We need the fixed pivot for a swinging belt-tensioner arm. Take heights from the engine bracket's face.

It presses into an aluminium base with a 17 mm bore, whose foot has its front face at 10.8 mm and is 27 mm across. The arm turns on two bushes of 20 mm bore lined with PTFE and bronze. Their thrust faces are 45 mm apart, the front one at 58.5 mm, and need 0.2 mm of end play. In front comes a 3 mm steel plate with a 14.1 mm hole, countersunk at 45° to 15.6 mm. The spindle has to hold this plate for good, with nothing standing proud of it.

An M10 bolt runs through the middle and clamps plate, spindle and base to the bracket with 21 kN. The belt pulls sideways with up to 500 N, 83.5 mm in front of the bracket. Quantity is 100,000 a year.

The plate is to be held for good, so the front end must stretch without cracking. That points to a ductile steel: C10C, cold formed and pierced, then ground and nickel plated.

The journal is 19.96 mm across and 45.2 mm long, which gives the 0.2 mm of end play. Its bore is 10.5 mm. At its root the belt's moment is 500 × 70.2 = 35 N m, or about 49 MPa.

Behind it, a 27 mm flange covers the base's foot. The knurled spigot is 17.08 mm for the press fit and ends 0.8 mm short of the bracket, so that the flange clamps the base and the spigot never touches down.

In front, the plate sits on a shoulder. With its 14.1 mm hole, 138 mm² remain to carry 21 kN, at 152 MPa. The 14 mm collar is flared by 0.8 mm in radius into the countersink, an 11% stretch, and finishes flush.

The part in FreeCAD (millimetres):

```python
"""Spindle. A steel tube: spigot, flange, journal, and the collar that is flared over the front plate."""

import math

import FreeCAD as App
import Part
from FreeCAD import Vector

BOLT_HOLE = 10.5
NECK_Z = 57
HUB_Z = 15
FOOT_R, FOOT_Z, FOOT_BORE = 13.5, 10.8, 17
BUSH_BORE = 20
BUSH_D = 23
BUSH_T, END_PLAY = (BUSH_D - BUSH_BORE) / 2, 0.2
SPINDLE_D = 19.96  # 20 f7 once it is plated
SPIGOT_D, SPIGOT_Z = FOOT_BORE + 0.08, 0.8  # knurled, and short of the engine's face, so that the spindle's flange clamps the base
THRUST_Z = HUB_Z - BUSH_T - END_PLAY  # front of the spindle's flange
COLLAR_D, FLARE = 14, 0.8  # the collar is flared into the plate's countersink and coined flush
PLATE_T = 3
PLATE_Z = NECK_Z + BUSH_T
WASHER_Z = PLATE_Z + PLATE_T

bore, spigot, journal, collar, root = BOLT_HOLE / 2, SPIGOT_D / 2, SPINDLE_D / 2, COLLAR_D / 2, WASHER_Z - FLARE
mid = 1 - math.sqrt(0.5)  # middle of a quarter arc, from its corner, per unit of radius


def line(*points):
    return Part.makePolygon([Vector(r, 0, z) for r, z in points]).Edges


def arc(*points):
    return [Part.Arc(*[Vector(r, 0, z) for r, z in points]).toShape()]


profile = (
    line(
        (bore, SPIGOT_Z),
        (spigot - 0.4, SPIGOT_Z),
        (spigot, SPIGOT_Z + 1),
        (spigot, FOOT_Z - 0.4),
    )
    + arc((spigot, FOOT_Z - 0.4), (spigot + 0.4 * mid, FOOT_Z - 0.4 * mid), (spigot + 0.4, FOOT_Z))
    + line(
        (spigot + 0.4, FOOT_Z),
        (FOOT_R, FOOT_Z),
        (FOOT_R, THRUST_Z),
        (journal + 0.6, THRUST_Z),
    )
    + arc((journal + 0.6, THRUST_Z), (journal + 0.6 * mid, THRUST_Z + 0.6 * mid), (journal, THRUST_Z + 0.6))
    + line(
        (journal, THRUST_Z + 0.6),
        (journal, PLATE_Z - 1),
        (journal - 0.3, PLATE_Z),
        (collar, PLATE_Z),
        (collar, root),
        (collar + FLARE, WASHER_Z),
        (bore + FLARE, WASHER_Z),
        (bore, root),
        (bore, SPIGOT_Z),
    )
)

result = Part.Face(Part.Wire(profile)).revolve(Vector(0, 0, 0), Vector(0, 0, 1), 360)
Part.show(result)
```
